Hoses meet the floor of a chiller's coolant tank at two places, one drawing and one returning. One design should serve both. Heights are from the underside of the floor's threaded boss.
- The boss has a G3/8 thread right through and ends at 10 mm, level with the tank's floor inside.
- A strainer stands on the floor over the drawing one. Its base has a 14.1 mm hole, and inside it is 40 mm wide and 38 mm high.
- Below, a hose of 12.7 mm bore is held by a 7 mm wide clamp.
- The tank is lowered with these parts fitted, through 30 mm holes in its shelf.
- Flow: up to 10.7 L/min of water or glycol, -5 to 35 °C.
- The pump should be able to draw until 20 mm of coolant is left. Returning coolant must not spout through the surface.
- 6,000 a year.

An open pipe would shoot the returning coolant straight up through the surface. So the top is shut and the flow leaves sideways. The same holes suit drawing, because they lie close to the floor.

There are two 8 mm cross holes, which make four openings. The upper one ends 20 mm above the floor. They are crossed at two levels, since at one level only posts 2.5 mm wide would be left between them. Through the 10 mm bore the coolant runs at 0.000178 / 0.0000785 = 2.3 m/s. The openings add up to 201 mm², so it leaves at about 0.9 m/s.

I turn it from brass hexagon bar, which cuts fast and resists coolant. The bar itself gives the 19 mm spanner flats, 22 mm over the corners, so they pass the shelf's hole. The upper shank is 14 mm: it goes through the boss's thread and fits the strainer's base. Below, a 14 mm barb stretches the hose, with 17 mm behind it for the clamp.

The model, in CadQuery:

```python
"""Tank nozzle."""

import math

import cadquery as cq

G38 = (16.66, 1.337, 15.25)
BOSS_L = 10
NOZZLE_AF, NOZZLE_D, NOZZLE_L, NOZZLE_WAY, NOZZLE_END, JET_D, JETS = 19, 14, 34, 10, 30.5, 8, (("YZ", 16), ("XZ", 26))
NOZZLE_HEX, NOZZLE_BARB, NOZZLE_TIP, RUN_OUT = -8, -26, -34, 2.5  # RUN_OUT: the relief behind a G3/8 thread
BARB = 13


def turned(*profile):
    """A round body from its (diameter, z) corners."""
    return (
        cq.Workplane("XZ")
        .polyline([(d / 2, z) for d, z in profile])
        .close()
        .revolve(360, (0, 0, 0), (0, 1, 0))
    )


hexagon = (
    cq.Workplane("XY", origin=(0, 0, NOZZLE_HEX))
    .polygon(6, NOZZLE_AF / math.cos(math.pi / 6))
    .extrude(-NOZZLE_HEX)
)
body = turned(
    (0, NOZZLE_TIP), (BARB - 1, NOZZLE_TIP), (BARB + 1, NOZZLE_BARB), (BARB, NOZZLE_BARB + 1), (BARB, 0),
    (G38[0] - 2, 0), (G38[0] - 2, RUN_OUT), (G38[0], RUN_OUT), (G38[0], BOSS_L - 1), (NOZZLE_D, BOSS_L),
    (NOZZLE_D, NOZZLE_L - 2), (NOZZLE_D - 4, NOZZLE_L), (0, NOZZLE_L),
)
way = (
    cq.Workplane("XY", origin=(0, 0, NOZZLE_TIP))
    .circle(NOZZLE_WAY / 2)
    .extrude(NOZZLE_END - NOZZLE_TIP)
)

result = hexagon.union(body).cut(way)
for plane, z in JETS:
    jet = cq.Workplane(plane, origin=(0, 0, z)).circle(JET_D / 2).extrude(NOZZLE_D, both=True)
    result = result.cut(jet)
```
